Forms the jet of a toy water cannon. Datum: front wall of its slot in the barrel, mm.
- The slot, 8.8 across, reaches 2.1 back from the datum. The barrel closes round it in two halves.
- Ahead, a 5.1 bore runs 6 to the muzzle, its last 1.2 widened to 7.2.
- Behind, the slot's back wall is 1.5 thick with a 5.1 bore; past it, a silicone tube of 3 bore and 5 outside is pushed on.
- Flow 6.5 ml/s at 0.6 bar; the jet should leave at about 8 m/s and stay together.
- Pool water with fine grit up to 0.1 mm.
- 50,000 a year.

A flow of 6.5 ml/s at about 8 m/s needs 0.8 mm² of opening, so the jet hole is 1 mm wide. That is ten times the largest grit. The water enters through 1.6 mm, narrows gently, then drops through a short cone into a straight 1.5 mm length, which steadies the jet.

A flange 8.2 mm across and 1.9 mm thick sits in the slot, so the closed barrel holds the nozzle without glue. The spigot ahead is 5 mm wide, tapering slightly, and ends 2 mm beyond the muzzle, where the jet touches nothing. Behind, a 3.6 mm barb stretches the tube by a fifth, which grips at 0.6 bar.

Acetal moulds to a smooth, sharp bore and keeps its size in water. In the injection mould one stepped pin forms the whole waterway, so its steps lie on one axis.

The model, in CadQuery:

```python
"""Nozzle. Z points out of the muzzle; z = 0 is the back of the flange, 2 mm behind the datum."""

import cadquery as cq

BARB_D = 3.6
JET_D = 1

NOZZLE_BARB = 7

nozzle = (
    cq.Workplane("XZ")
    .polyline([
        (0.8, -NOZZLE_BARB),
        (1.65, -NOZZLE_BARB),
        (BARB_D / 2, 1 - NOZZLE_BARB),
        (BARB_D / 2 + 0.06, 0),
        (4.1, 0),
        (4.1, 1.9),
        (2.5, 1.9),
        (2.42, 10),
        (JET_D / 2, 10),
        (JET_D / 2, 8.5),
        (0.67, 7),
    ])
    .close()
    .revolve(360, (0, 0, 0), (0, 1, 0))
    .faces(">Z")
    .edges(cq.selectors.RadiusNthSelector(-1))
    .fillet(0.8)
)

result = nozzle
```
